This part is the core of a wire brush drum: it holds a stack of ten brush sections between two end flanges for good, and passes 8 Nm in either direction from two bore inserts to the sections. Measured from the drum's axis and middle plane, sections and flanges have 51.2 mm holes with four round notches at 90°, of 3.1 mm radius, reaching radius 27.2 mm and rounded by 1.2 mm at their mouths; the sections' webs end at ±44.6 mm and the flanges lie from ±47.0 to ±47.8 mm. The inserts enter from both ends up to ±50 mm, which this part may not pass; they press into a 48.8 mm bore and have four grooves, 45° from the notches, with floors at radius 22.8 mm or less, that stop 40.2 mm from the middle. The drum spins at 3,000 rpm and is stored in damp sheds; 50,000 are needed a year.

The part has to clamp, centre and drive, so I make it a hollow rivet with keys pressed into its own wall. It is sawn from welded mild steel tube, 50.8 × 1.2 mm, and phosphated and oiled against damp.

The stock slides through the 51.2 mm holes, then a mandrel swells it to fill them, which leaves the 48.8 mm bore. Four inward beads, 80 mm long, reach radius 22.9 mm and sit at least 0.1 mm clear of the groove floors. Four outward splines, 94 mm long and 45° away, reach radius 27.1 mm. They drive every section and end at the flanges' inner faces.

Both ends curl into lips of 59.5 mm diameter and 2.2 mm height. Each covers 4.1 mm of flange and stays flush with the insert. The lip's edge stretches by 23%, so the steel must be ductile. Beads and splines have 1.2 mm root radii so that the wall can follow the die.

The part in build123d (millimetres):

```python
"""Centre tube."""

from build123d import *

WIDTH = 100  # over the inserts
HOLE_D = 51.2  # in plates and flanges
TUBE_WALL = 1.2
TUBE_BORE = HOLE_D - 2 * TUBE_WALL  # a mandrel sizes it, and swells the tube until it fills the holes
LIP_D = 59.5
LIP_H = 2.2  # flush with the inserts
LIP_BEND = 1.8 * TUBE_WALL  # outside radius
SEAM_ANGLE = 4
SEAM_ARC = 1.5
SEAM_DEPTH = 0.15
BEAD_R = 3
BEAD_H = 1.5
BEAD_ROOT = TUBE_WALL  # inside radius where a bead leaves the wall
BEAD_L = 80  # inward beads key the inserts, and find their grooves before the press fit bites
BEAD_AXIS_R = TUBE_BORE / 2 - BEAD_H + BEAD_R
SPLINE_L = 94  # outward beads key the plates and end under the flanges
SPLINE_AXIS_R = HOLE_D / 2 + BEAD_H - BEAD_R
SPLINE_ANGLE = 45  # from the inward beads
FLANGE_SEAT = 2.2  # from the drum's end
KEYWAYS = 4
KEY_ANGLE = 16
LIP_Z = WIDTH / 2 - FLANGE_SEAT
TUBE_PROFILE = [(LIP_D / 2, LIP_Z), (LIP_D / 2, LIP_Z + LIP_H), (TUBE_BORE / 2, LIP_Z + LIP_H),
                (TUBE_BORE / 2, -LIP_Z - LIP_H), (LIP_D / 2, -LIP_Z - LIP_H), (LIP_D / 2, -LIP_Z)]


def sheet(profile, bend, thickness):
    """The section of a formed sheet, which lies on the left of its profile."""
    with BuildLine(mode=Mode.PRIVATE) as line:
        FilletPolyline(*profile, radius=bend)
    return Face(line.wire().offset_2d(thickness, side=Side.LEFT))


def bead(length, inset=0):
    """A round-ended bead about its own axis."""
    with BuildPart() as body:
        with BuildSketch(Plane.YZ):
            SlotOverall(length - 2 * inset, 2 * (BEAD_R - inset), rotation=90)
            split(bisect_by=Plane.YZ)
        revolve(axis=Axis.Z)
    return body.part


inward = PolarLocations(BEAD_AXIS_R, KEYWAYS, KEY_ANGLE - SEAM_ANGLE)
outward = PolarLocations(SPLINE_AXIS_R, KEYWAYS, KEY_ANGLE - SEAM_ANGLE + SPLINE_ANGLE)
with BuildPart() as tube:
    with BuildSketch(Plane.XZ):
        add(sheet(TUBE_PROFILE, LIP_BEND, TUBE_WALL))
    revolve(axis=Axis.Z)
    for places, length, side in ((inward, BEAD_L, Mode.INTERSECT), (outward, SPLINE_L, Mode.SUBTRACT)):
        with BuildPart():
            with places:
                add(bead(length))
            Cylinder((TUBE_BORE + TUBE_WALL) / 2, WIDTH, mode=side)
        fillet(tube.edges(Select.NEW), BEAD_ROOT)
        with places:
            add(bead(length, TUBE_WALL), mode=Mode.SUBTRACT)
        fillet(tube.edges(Select.NEW), BEAD_ROOT + TUBE_WALL)
    with BuildSketch(Plane.XZ):  # weld seam
        add(sheet(TUBE_PROFILE, LIP_BEND, SEAM_DEPTH))
    revolve(axis=Axis.Z, revolution_arc=SEAM_ARC, mode=Mode.SUBTRACT)

result = tube.part
```
